Each tier of a medicine robot's store is a stainless box, 360 high, 503 wide and 407 deep inside, open at the front. It has to be split down the middle into two cells, so that one ward can't reach another's delivery. The robot travels across the partition: in a hard stop on a ramp, 25 kg of infusion bags lean on it with about 60 N.

The front openings start 28 mm to each side of the middle. The cells are lit with UV-C and wiped with disinfectant. The box's floor and roof are stainless sheet and can be welded. 400 a year.

UV-C and disinfectant rule out most plastics, and the box is stainless, so I fold the partition from 1 mm 304 and weld it in.

Taken as a strip simply held at top and bottom, 60 N over 360 mm gives 5.4 N m. On a sheet 406 wide that is about 80 MPa, well under the yield of 304, so 1 mm is enough without ribs.

The top and bottom edges are folded to lips about 15 wide, both to the same side. They give the welds a flat seat on floor and roof, and keep the sheet upright while it is welded. The bends have a 2 mm inside radius. At 406 long, it ends 1 mm behind the box's front edge.

CAD program (CadQuery, mm):

```python
"""Divider."""

import cadquery as cq

TIER = 442  # pitch of shelves, hinges and locks
TUBE = 20
LINER_X = 204
LINER_T = 1
SHELF_H = 31
BAY_H = 360
DIVIDER_LIP = 15
LINER_FOOT = TUBE / 2 - TIER / 2  # this and the next two are heights from the bay's middle
SHELF_Z = LINER_FOOT + SHELF_H
CEILING_Z = SHELF_Z + BAY_H

low, high = SHELF_Z + LINER_T, CEILING_Z - LINER_T
width = 2 * (LINER_X - LINER_T)

hollow = (
    cq.Workplane("XY", origin=(0, LINER_T / 2, low))
    .box(width, DIVIDER_LIP - LINER_T / 2, high - low, centered=(True, False, False))
    .edges("|X and <Y")
    .fillet(2 * LINER_T)
)
divider = (
    cq.Workplane("XY", origin=(0, -LINER_T / 2, SHELF_Z))
    .box(width, DIVIDER_LIP + LINER_T / 2, BAY_H, centered=(True, False, False))
    .edges("|X and <Y")
    .fillet(3 * LINER_T)
    .cut(hollow)
)

result = divider
```
